Design the landing foot that also shields the end of a racing quadcopter's arm. The datum is the motor's axis at the arm's underside, x pointing outwards along the arm. The arm is 5 mm thick, and its end runs through (0, −7.8), (5.5, −9.9), (10.1, −6.9), (16.2, −9.4), (20.6, −6.3), (9.7, 9.3), (4.5, 9.5) and (0, 7.8), with rounded corners. The ground lies 9 mm below the datum. Two of the motor's M3 screws, at (5.66, ±5.66), come up from below; they must stay tight and may enter the motor by no more than 3 mm. Knocks on the arm's end reach 100 N. Outdoor use; 4,000 a year.

The foot has two jobs, standing and shielding, and a soft moulding does both. It is TPU, shaped as a cup over the outer end of the arm: a 2 mm floor below and a wall about 1.5 mm thick up to the arm's top face. The pocket follows the arm's outline with 0.2 mm of play and 1° of draft, so it pushes on by hand and leaves the mould easily.

One toe goes down 7 mm from the floor to the ground. It tapers from about 70 mm² at the root to about 7 mm² at the tip, so the tip gives first on landing.

The motor's screws pass through the floor. Two 4.5 mm holes take steel sleeves 2 mm long, equal to the floor, which carry the clamp that TPU would lose by creep. An M3 x 10 screw then passes 2 mm of sleeve and 5 mm of arm, and enters the motor by the permitted 3 mm.

The model, in CadQuery:

```python
"""Foot CW. For the arms of the clockwise rotors; its origin is on the motor's axis, under the arm."""

import math
import cadquery as cq

LIMITER_D, LIMITER_H = 4.5, 2  # steel sleeve that carries a screw's clamp through a soft moulding
ARM_Z = 9
ARM_T = 5
ARM_HALF = 5
MOTOR_PCD = 16
ARM_TIP = [(-24, -ARM_HALF, 20), (-12, -7, 10), (-6, -10, 3), (0, -7.8, 3), (5.5, -9.9, 2.5), (10.1, -6.9, 2), (16.2, -9.4, 1.5),
           (20.6, -6.3, 1.5), (9.7, 9.3, 2.5), (4.5, 9.5, 2.5), (0, 7.8, 3), (-6, 10, 3), (-12, 7, 10), (-24, ARM_HALF, 20)]  # about the motor's axis
DRAFT = 1
FOOT_FLOOR, FOOT_PLAY = LIMITER_H, 0.2
FOOT_EDGE = [(2, -10.7, 1), (5.5, -11.7, 2), (10.3, -8.7, 1.5), (16.3, -11.3, 1.5), (23, -6.7, 1.5), (10.7, 11.2, 1.5), (2, 11.2, 1)]
TOE_ROOT = [(11.5, -8.2, 1), (16.3, -10.9, 1.3), (22.5, -6.7, 1.3), (16.5, 1.8, 1)]
TOE_TIP = [(14.8, -9.2, 0.6), (16.3, -10.3, 0.8), (18.8, -8.6, 0.8), (17.2, -6.6, 0.6)]


def polar(r, degrees, across=0):
    """The point r out along a heading, and across to its left."""
    c, s = math.cos(math.radians(degrees)), math.sin(math.radians(degrees))
    return r * c - across * s, r * s + across * c


def outline(corners, z):
    """A closed wire at height z through corners (x, y, radius)."""
    path = cq.Workplane("XY", origin=(0, 0, z))
    points = [cq.Vector(x, y, 0) for x, y, _ in corners]
    for i, (_, _, r) in enumerate(corners):
        corner = points[i]
        back = (points[i - 1] - corner).normalized()
        ahead = (points[(i + 1) % len(points)] - corner).normalized()
        half = back.getAngle(ahead) / 2
        start = corner + back * (r / math.tan(half))
        path = path.lineTo(start.x, start.y) if i else path.moveTo(start.x, start.y)
        if r:
            middle = corner + (back + ahead).normalized() * (r / math.sin(half) - r)
            end = corner + ahead * (r / math.tan(half))
            path = path.threePointArc((middle.x, middle.y), (end.x, end.y))
    return path.close()


MOTOR_HOLES = [polar(MOTOR_PCD / 2, angle) for angle in (45, -45, 135, -135)]

foot = outline(FOOT_EDGE, -FOOT_FLOOR).extrude(FOOT_FLOOR + ARM_T, taper=DRAFT)
arm = (
    outline([(x, y, r if x > -10 else 0) for x, y, r in ARM_TIP], ARM_T)
    .offset2D(FOOT_PLAY)
    .extrude(-ARM_T, taper=DRAFT)
)
toe = cq.Solid.makeLoft([outline(TOE_ROOT, -FOOT_FLOOR).val(), outline(TOE_TIP, -ARM_Z).val()])
holes = cq.Workplane("XY").pushPoints(MOTOR_HOLES[:2]).circle(LIMITER_D / 2).extrude(ARM_Z, both=True)

result = foot.cut(arm).union(cq.Workplane(obj=toe)).cut(holes)
```
